- White cover round the lower half of a treatment unit's opening, where the couch enters.
- Datum: axis of the opening and the shield doors' faces.
- Doors slide at 0. Neighbouring covers are flush 168 mm in front.
- Upper cover: starts 1 mm above the axis; its tunnel has a radius of 447 at the front and 441 at the rear.
- Side covers: edges at ±504 level with the axis, ±448 at 250 below, ±423 at 478 below.
- Two pillar caps: from 253 to 397 to either side, tops 380 below, faces 170 in front; inner ends lean 24°.
- A fixed sheet lies 483 below.
- Held from behind by four ball studs. Their snap sockets have pads 34 across, glued to the back of the front face at ±478, 35 below, and at ±457, 190 below.
- Couch parts pass through: 716 wide level with the axis, 668 wide below that, drawing in to 656 at the underside, 253 below, with corners of 40; under them two bars out to ±140, underside 313 below. All move in an oval, ±80 across and ±90 in height.
- Load: a leaning hand.
- 40 a year.

A large, thin, curved skin at 40 a year is a thermoforming job: 4 mm ABS, routed and painted. One mould gives the front face and the tunnel wall together.

The front lies flush with its neighbours, and the wall runs back 162 mm, ending 6 mm before the doors. On that way the tunnel narrows from 447 to 441 mm. This 2° matches the cover above and lets the part leave its mould. The rim is rounded by 8 mm for the patient's arms.

Below the couch's widest part the opening draws in over the two pillars, then drops into a trough, 464 mm below the axis at the front and 458 mm at the rear. The bars at their lowest, 403 mm below, still have 55 mm under them.

Notches in the front skin go round the pillar caps with a 2 mm gap. The outer edges keep 4 mm from the side covers.

The lower two sockets cannot sit at ±457, 190 below. The front face ends at 455 mm there, so 19 of the pad's 34 mm would hang over the edge with nothing to be glued to. They go to ±413, 330 below the axis, where the face takes the whole pad, and the cover keeps its shape.

Their studs have to follow, so the designer of the plate that carries them is asked for an ear on each side. The plate's edge lies at ±500 at that height. Each ear is 100 mm high where it leaves this edge, and ends in a radius of 20 mm about the stud, which leaves over 10 mm to the tunnel wall. Studs and sockets stay the same type and length. The plate needs both ears before a cover is hung on it. The model below shows the cover alone, without sockets, studs or plate.

The upper two pads stay at ±478 and hang over the edge, but only by 4 mm: they reach 495 mm, and the face ends at 491 mm there. Some 93% of each pad is still glued, and a leaning hand presses the cover onto its studs, so these two can stay.

The model, in build123d:

```python
"""Collar. Heights (z) count from the floor, with the opening's axis at 980; the doors' faces lie on y = 0, and the front looks toward -y."""

import math
from functools import cache
from build123d import *

AXIS_Z = 980  # height of the opening's axis above the floor
WALL = 4
SEAM = 4  # gap between two covers
WING_Y = -168  # flat front of the collar and of the wings, which are the side covers
WING_INNER_X = 404
TUNNEL_END_Y = -6
COLLAR_HEM_Z, COLLAR_RIM_R = 502, 8
COLLAR_MOUTH = [  # x, z of its opening at the front and at the doors: down the tunnel, over the lip above a pillar, and into the trough for the couch
    ((437, 1073), (431, 1072)), ((447, 980), (441, 980)), ((441, 885), (435, 885)), ((427, 790), (420, 791)), ((411, 717), (403, 720)), ((392, 668), (381, 677)),
    ((362, 635), (351, 650)), ((322, 619), (314, 635)), ((283, 615), (279, 627)), ((250, 613), (246, 621)), ((222, 601), (217, 607)), ((202, 578), (196, 581)),
    ((189, 550), (181, 554)), ((176, 527), (167, 533)), ((154, 517), (148, 523)), ((120, 516), (118, 522)), ((60, 516), (60, 522))]
PILLAR_X, PILLAR_TOP, PILLAR_SLOPE = (253, 397), 600, 24  # the dark cap on each of the lift's pillars: its top edge, and the lean of its inner end
PILLAR_GAP = 2
SIDES = (1, -1)


def tan(a):
    return math.tan(math.radians(a))


def steps(a, b, n):
    """n even values from a to b."""
    return [a + (b - a) * k / (n - 1) for k in range(n)]


def block(x, y, z):
    """A box from its three spans."""
    (x0, x1), (y0, y1), (z0, z1) = sorted(x), sorted(y), sorted(z)
    return Solid.make_box(x1 - x0, y1 - y0, z1 - z0, Plane((x0, y0, z0)))


def outline(corners):
    """A face from corners (u, v) or (u, v, radius)."""
    face = Face(Wire.make_polygon([c[:2] for c in corners]))
    if face.normal_at().Z < 0:
        face = Face(Wire.make_polygon([c[:2] for c in corners[::-1]]))
    for c in corners:
        if len(c) > 2 and c[2]:
            face = face.fillet_2d(c[2], [face.vertices().sort_by_distance(c[:2])[0]])
    return face


def prism(face, axis, span):
    """A face of the drawing plane drawn out along X (the face is y, z), Y (x, z) or Z (x, y)."""
    a, b = sorted(span)
    plane, way = {"X": (Plane.YZ.offset(a), (1, 0, 0)), "Y": (Plane.XZ.offset(-a), (0, 1, 0)), "Z": (Plane.XY.offset(a), (0, 0, 1))}[axis]
    return Solid.extrude(plane * face, Vector(way) * (b - a))


def common(first, *others):
    for other in others:
        first = (first & other).solid()
    return first


def arch_seam(z):
    return 502 + 0.265 * (z - AXIS_Z) - (z - AXIS_Z) ** 2 / 11800


def seam_line(shift):
    """The seam between the right wing and the covers in the middle (this one and the one above it), moved outward by shift."""
    low = [(WING_INNER_X, -60), (WING_INNER_X, 120), (408, 300), (418, 465), (428, 600), (446, 730), (470, 850)]
    return [(x + shift, z) for x, z in low + [(arch_seam(z), z) for z in (1000, 1200, 1400, 1600, 1760, 1900)]]


def middle_face(shift):
    """What lies between the two wing seams, seen from the front."""
    right = seam_line(shift)
    left = [(-x, z) for x, z in right]
    return Face(Wire([Edge.make_spline([Vector(p) for p in right]), Edge.make_line(right[-1], left[-1]), Edge.make_spline([Vector(p) for p in left[::-1]]), Edge.make_line(left[0], right[0])]))


def collar_mouth(y, wall):
    """The collar's opening at y, moved into the cover by wall."""
    rows = [[Vector(s * x, at, z) for (x, z), at in zip(row, (WING_Y, TUNNEL_END_Y))] for s in SIDES for row in COLLAR_MOUTH[::s]]
    runs = [sum((b[0] - a[0]).length for a, b in zip(rows[:k], rows[1:])) for k in range(len(rows))]
    front, rear = (Edge.make_spline([row[k] for row in rows], parameters=runs).geom_adaptor() for k in range(2))
    share, points = (y - WING_Y) / (TUNNEL_END_Y - WING_Y), []
    at = lambda run, t: Vector(front.Value(run)) * (1 - t) + Vector(rear.Value(run)) * t
    for run in steps(1, runs[-1] - 1, 81):
        n = (at(run + 0.5, share) - at(run - 0.5, share)).cross(at(run, 1) - at(run, 0)).normalized()
        across = Vector(n.X, 0, n.Z)
        points.append(at(run, share) + across * (wall / across.length ** 2))
    return Wire([Edge.make_spline(points, parameters=list(range(len(points)))), Edge.make_line(points[-1], points[0])])


@cache
def collar_hull(wall):
    mouth = Solid.make_loft([collar_mouth(y, wall) for y in (WING_Y - 12, 14)], ruled=True)
    front = (block((-600, 600), (WING_Y + wall, 10), (400, 1100)) - mouth).solid()
    rim = front.edges().group_by(Axis.Y)[0].sort_by(SortBy.LENGTH)[-1]
    return common(front.fillet(COLLAR_RIM_R - wall, [rim]), block((-560, 560), (-200, 20), (COLLAR_HEM_Z - 50, AXIS_Z + 40)))


def shell_of(hull, keep, *cuts, wall=WALL):
    """A formed cover: the hull less its inside, trimmed to keep, less what is routed out."""
    with BuildPart() as cover:
        add(common(hull(0), keep))
        add(hull(wall), mode=Mode.SUBTRACT)
        for cut in cuts:
            add(cut, mode=Mode.SUBTRACT)
    return cover.part


TRIM_R = 7  # left by the router in the corners of a cut-out


def pillar_corners(gap, bottom):
    """Up the inner end of the right cap, over its top and down its outer end, so far outside it."""
    top, inner = PILLAR_TOP + gap, PILLAR_X[0] - gap * tan(45 - PILLAR_SLOPE / 2)
    return [(inner - (top - bottom) * tan(PILLAR_SLOPE), bottom, 2), (inner, top, TRIM_R + gap), (PILLAR_X[1] + gap, top, TRIM_R + gap), (PILLAR_X[1] + gap, bottom, 2)]


PILLAR_FACES = [outline([(s * x, z, r) for x, z, r in pillar_corners(PILLAR_GAP, COLLAR_HEM_Z - 20)]) for s in SIDES]

keep = common(prism(middle_face(-SEAM / 2), "Y", (-190, TUNNEL_END_Y)), block((-550, 550), (-200, 0), (COLLAR_HEM_Z, AXIS_Z - 1)))

result = shell_of(collar_hull, keep, *(prism(notch, "Y", (-200, WING_Y + WALL + 2)) for notch in PILLAR_FACES))
```
